A hydraulic cylinder in a grab pushes against a 40 mm pin that crosses its housing. This part carries the pin's head end in the outer side plate and stops the pin from turning.

Measure from the plate's inner face, outward positive. The plate is 15 mm thick structural steel and will be cut to suit you; its end edge is 44 mm from the pin's axis. The pin's head seats at 19 mm. It is 58 mm across, has two flats 40 mm apart, and is 8 mm thick. Inside the housing a bush flange runs 2 mm from the plate, so nothing may project there. Outside, stay within 30 mm of the plate.

Load: 88 kN across the axis, towards the near edge. The bore has to line up with another one 156 mm away after the housing is welded. Outdoor use, 120 a year.

It is welded into structural plate, so S355, turned from bar. The inside must be flush, which leaves only an outside weld. A 58 mm spigot fills the plate's thickness. A 65 mm shoulder seats on the outer face and stands out 12 mm. An 8 mm fillet round it still ends 3 mm short of the plate's edge.

A slot 40.6 mm wide and 8 mm deep, milled right across, takes the head's flats with 0.6 mm of play and puts its seat at 19 mm. The head ends level with the boss and is protected by it. Where the slot runs out, only 4 mm of boss is left, so the fillet shrinks to a 4 mm leg there. Its throat is then about 900 mm², and 88 kN gives 97 MPa.

The 40 mm bore is finished in line with its partner after welding.

The part in FreeCAD (millimetres):

```python
"""Anchor lock boss."""

import FreeCAD as App
import Part
from FreeCAD import Vector

PLATE_T = 15
BOSS_D, LOCK_PROUD = 65, 12
ANCHOR_SPIGOT_D = 58
LOCK_PLAY = 0.6  # a slot over the flats that it locks
EDGE = 1  # lead-in chamfer
ANCHOR_PIN_D = 40
PIN_HEAD_T = 8
PIN_FLATS = 40


def end_rims(part, length):
    """The round edges at both ends of a piece."""
    return [
        e
        for e in part.Edges
        if isinstance(e.Curve, Part.Circle)
        and min(abs(e.CenterOfMass.z), abs(e.CenterOfMass.z - length)) < 1e-3
    ]


def anchor_boss(proud):
    """Flush with the inside of a side plate at z = 0, its shoulder outside."""
    length = PLATE_T + proud
    spigot = Part.makeCylinder(ANCHOR_SPIGOT_D / 2, PLATE_T)
    shoulder = Part.makeCylinder(BOSS_D / 2, proud, Vector(0, 0, PLATE_T))
    hole = Part.makeCylinder(ANCHOR_PIN_D / 2, length + 2, Vector(0, 0, -1))
    boss = spigot.fuse(shoulder).cut(hole).removeSplitter()
    return boss.makeChamfer(EDGE, end_rims(boss, length))


blank = anchor_boss(LOCK_PROUD)

slot_w = PIN_FLATS + LOCK_PLAY
slot = Part.makeBox(
    slot_w,
    2 * BOSS_D,
    PIN_HEAD_T + 1,
    Vector(-slot_w / 2, -BOSS_D, PLATE_T + LOCK_PROUD - PIN_HEAD_T),
)

result = blank.cut(slot)
Part.show(result)
```
